- The bone of a robot's upper arm: it hangs from the shoulder's sideways drive and holds the drive that twists the arm.
- Datum: where the shoulder axis (y) crosses the arm's axis (z, up).
- Shoulder drive: a 72 mm barrel from y = -24 to 33. In front of it is a 60 mm spigot to y = -32, with six M3 screws on a 66 mm circle.
- Twist drive: 62 mm across, hanging below z = -111.5. Its top has a 50 mm spigot, 5 mm high, and six M3 screws on a 56 mm circle. The heads of two tie screws, 5.5 mm across and 3 mm high, stand on the same circle, at 60° and 240° from +x toward +y. Plugs enter in 16 mm wide notches at +x and -x.
- Covers: M3 screws at x 0, y ±30, z -62 and -94. Inside they leave 66 mm across, and 74 mm round the shoulder drive.
- Peaks: 80 N m at the shoulder about x or y; 54 N m of twist.
- 100 a year.

The shoulder drive can only be held by its front end, so the load comes down one side. I mill the link from a block of 7075-T6: an 8 mm ring on the spigot, a front strut and a 63 mm round foot 12 mm thick.

The strut is 18 mm wide and 13 mm thick at its narrowest, 87 mm below the shoulder. With the load at the hand, about 650 mm away, 69 N m of the 80 remains there. Bending front to back gives 69,000/507 = 136 MPa. The same neck carries all the twist: 54,000/688 = 78 MPa of shear. Both peaks at once make √(136² + 3 × 78²) = 192 MPa, less than half of the 420 MPa or so at which so thick a block yields. Above this neck, the strut flares on a 60 mm radius into a saddle under the barrel, which spreads the load into the ring.

A second strut behind is short and ends at z = -56. It only carries the rear cover's screws. Both struts stand on the y axis, so the sides stay open for the plugs. A 14 mm hole through the foot continues the drive's hollow shaft for the cable.

The model, in FreeCAD:

```python
"""Upper arm link."""

import math
import FreeCAD as App
import Part
from FreeCAD import Vector

UPPER_ARM = 168
PITCH = {2: 0.4, 3: 0.5, 4: 0.7, 5: 0.8, 6: 1, 8: 1.25}
LEAD_IN = 0.3
COVER_THREAD = 7
FAR = 500
NOSE = 1
RING = 8
BOLTS = 6
TIE_ANGLE = 90
PORT_ANGLE = 30
RING_BACK = NOSE + RING
PORT_IN = 3
PORT_R = 3.5


class Module:
    """One size of joint module."""

    def __init__(self, od, length, circle, screw, spigot, back, pilot, plug_r, port):
        self.od, self.length = od, length
        self.circle, self.screw = circle, screw
        self.spigot, self.back, self.pilot = spigot, back, pilot
        self.plug_r, self.port = plug_r, port


SMALL = Module(od=62, length=61.5, circle=56, screw=3, spigot=50, back=56.5, pilot=14, plug_r=21, port=16)
SHOULDER = Module(od=72, length=66, circle=66, screw=3, spigot=60, back=61.5, pilot=14, plug_r=24, port=16)
SMALL_HALF = 31
SHOULDER_HALF = 33
STRUT_HALF = 9
ROOT_R = 10.5
RIB_T = 13
FOOT_R = 31.5
FOOT_H = 12
ARM_SCREWS = (-62, -94)
ARM_FLARE = (-86, 60, -26)  # the upper arm's strut widens into a saddle under the shoulder module: from, radius, to
Y, Z = Vector(0, 1, 0), Vector(0, 0, 1)
RING_OUT = SMALL_HALF - NOSE


def polar(r, angle):
    return r * math.cos(math.radians(angle)), r * math.sin(math.radians(angle))


def circle_of(d, count=BOLTS, start=0):
    return [polar(d / 2, start + k * 360 / count) for k in range(count)]


def outline(*curves):
    return Part.Face(Part.Wire([c.toShape() for c in curves]))


def rods(spots, way, d, start, end):
    return [Part.makeCylinder(d / 2, end - start, spot + way * start, way) for spot in spots]


def drill(shape, spots, way, d, depth, start=0):
    for rod in rods(spots, way, d, start, depth):
        shape = shape.cut(rod)
    return shape


def tap(shape, spots, way, size, depth):
    """Blind threads, with the core hole three pitches deeper."""
    shape = drill(shape, spots, way, size, depth)
    return drill(shape, spots, way, round(size - PITCH[size], 1), depth + 3 * PITCH[size])


def lead_in(shape, spot, way, d, size=LEAD_IN):
    return shape.cut(Part.makeCone(d / 2 + size, d / 2, size, spot, way))


def ring_seat(shape, m):
    """Where a link holds a module by its nose."""
    origin = Vector(0, -SHOULDER_HALF, 0)
    shape = drill(shape, [origin], Y, m.spigot, RING_BACK, NOSE)
    shape = lead_in(shape, origin + Y * RING_BACK, -Y, m.spigot)
    spots = [Vector(x, -SHOULDER_HALF, z) for x, z in circle_of(m.circle)]
    return drill(shape, spots, Y, m.screw, RING_BACK, NOSE)


def foot_seat(shape, m, base):
    """Where a link holds a module by its cap: recess, threads and room for the tie screws."""
    origin = Vector(0, 0, base)
    shape = drill(shape, [origin], Z, m.spigot, m.length + 0.5 - m.back)
    shape = lead_in(shape, origin, Z, m.spigot)
    spots = [Vector(x, y, base) for x, y in circle_of(m.circle, start=-PORT_ANGLE)]
    shape = tap(shape, spots, Z, m.screw, RING + 0.5)
    ties = [Vector(x, y, base) for x, y in circle_of(m.circle, 2, TIE_ANGLE - PORT_ANGLE)]
    return drill(shape, ties, Z, m.screw + 7, m.screw + 0.5)


def ports(m, base, depth):
    """The two notches through which a module's plugs go in from the side."""
    notches = []
    for x in (m.plug_r - PORT_IN, -(m.plug_r - PORT_IN) - m.od):
        notch = Part.makeBox(m.od, m.port, depth, Vector(x, -m.port / 2, base))
        corners = [e for e in notch.Edges if abs(e.Length - depth) < 1e-6]
        notches.append(notch.makeFillet(PORT_R, corners))
    return notches


def open_foot(shape, base, depth):
    """The seat of a small module's cap, with notches for its plugs and a hole over its hollow shaft."""
    shape = foot_seat(shape, SMALL, base)
    shape = drill(shape, [Vector(0, 0, base)], Z, SMALL.pilot, depth)
    for notch in ports(SMALL, base, depth):
        shape = shape.cut(notch)
    return shape


def cover_threads(shape, screws):
    """M3 threads for a front cover, and opposite them for the rear one."""
    shape = tap(shape, [Vector(0, -RING_OUT, z) for z in screws], Y, 3, COVER_THREAD)
    return tap(shape, [Vector(0, RING_OUT, z) for z in screws], -Y, 3, COVER_THREAD)


def rooted(half, base, top):
    """A strut that stands on a face, with the rounds that the mill leaves at its root."""
    def at(x, z):
        return Vector(x, -RING_OUT, z)

    root, knee = half + ROOT_R, base + ROOT_R
    bend = ROOT_R * math.sqrt(0.5)
    return outline(
        Part.LineSegment(at(-root, base), at(root, base)),
        Part.Arc(at(root, base), at(root - bend, knee - bend), at(half, knee)),
        Part.LineSegment(at(half, knee), at(half, top)),
        Part.LineSegment(at(half, top), at(-half, top)),
        Part.LineSegment(at(-half, top), at(-half, knee)),
        Part.Arc(at(-half, knee), at(bend - root, knee - bend), at(-root, base)),
    )


def strutted_foot(drop, screws):
    """The foot that holds a small module lengthwise, and the two struts on it that reach up to the cover's screws."""
    top, rib = SMALL.back + FOOT_H - drop, screws[0] + 6
    struts = rooted(STRUT_HALF, top, rib).extrude(Y * (2 * RING_OUT))
    struts = struts.common(Part.makeCylinder(FOOT_R, rib - top, Vector(0, 0, top)))
    inner = RING_OUT - RIB_T
    gap = Part.makeBox(FAR, 2 * inner, 200, Vector(-FAR / 2, -inner, top))
    gap = gap.makeFillet(6.5, [e for e in gap.Edges if e.Length > 201 and e.CenterOfMass.z < top + 1])
    struts = struts.cut(gap)
    foot = Part.makeCylinder(FOOT_R, FOOT_H, Vector(0, 0, top - FOOT_H))
    return open_foot(foot.fuse(struts).removeSplitter(), top - FOOT_H, FOOT_H)


def flare(start, r):
    """The outline of the saddle: round the shoulder module, then down in two hollows to the strut."""
    def at(x, z):
        return Vector(x, -RING_OUT, z)

    head, u = SHOULDER.od / 2, STRUT_HALF + r
    lean = math.asin((head + r) / math.hypot(u, start)) - math.atan2(u, -start)
    hx, hz = head * math.cos(lean), -head * math.sin(lean)
    px, pz = u - r * math.cos(lean), start + r * math.sin(lean)
    mx, mz = u - r * math.cos(lean / 2), start + r * math.sin(lean / 2)
    return outline(
        Part.Arc(at(hx, hz), at(0, head), at(-hx, hz)),
        Part.LineSegment(at(-hx, hz), at(-px, pz)),
        Part.Arc(at(-px, pz), at(-mx, mz), at(-STRUT_HALF, start)),
        Part.LineSegment(at(-STRUT_HALF, start), at(-STRUT_HALF, start - 1)),
        Part.LineSegment(at(-STRUT_HALF, start - 1), at(STRUT_HALF, start - 1)),
        Part.LineSegment(at(STRUT_HALF, start - 1), at(STRUT_HALF, start)),
        Part.Arc(at(STRUT_HALF, start), at(mx, mz), at(px, pz)),
        Part.LineSegment(at(px, pz), at(hx, hz)),
    )


(start, r, end), back = ARM_FLARE, RING_BACK - SHOULDER_HALF
link = strutted_foot(UPPER_ARM, ARM_SCREWS)

saddle = flare(start, r).extrude(Y * RIB_T)
saddle = saddle.cut(Part.makeCylinder((SHOULDER.od + 1) / 2, -back, Vector(0, back, 0), Y))
saddle = saddle.cut(Part.makeBox(FAR, -back, -2 * end, Vector(-FAR / 2, back, end)))
link = link.fuse(saddle.removeSplitter()).removeSplitter()

ring = Part.makeCylinder(SHOULDER.od / 2, RING, Vector(0, NOSE - SHOULDER_HALF, 0), Y)
link = link.fuse(ring).removeSplitter()
link = ring_seat(link, SHOULDER)
link = cover_threads(link, ARM_SCREWS)

result = link.removeSplitter()
Part.show(result)
```
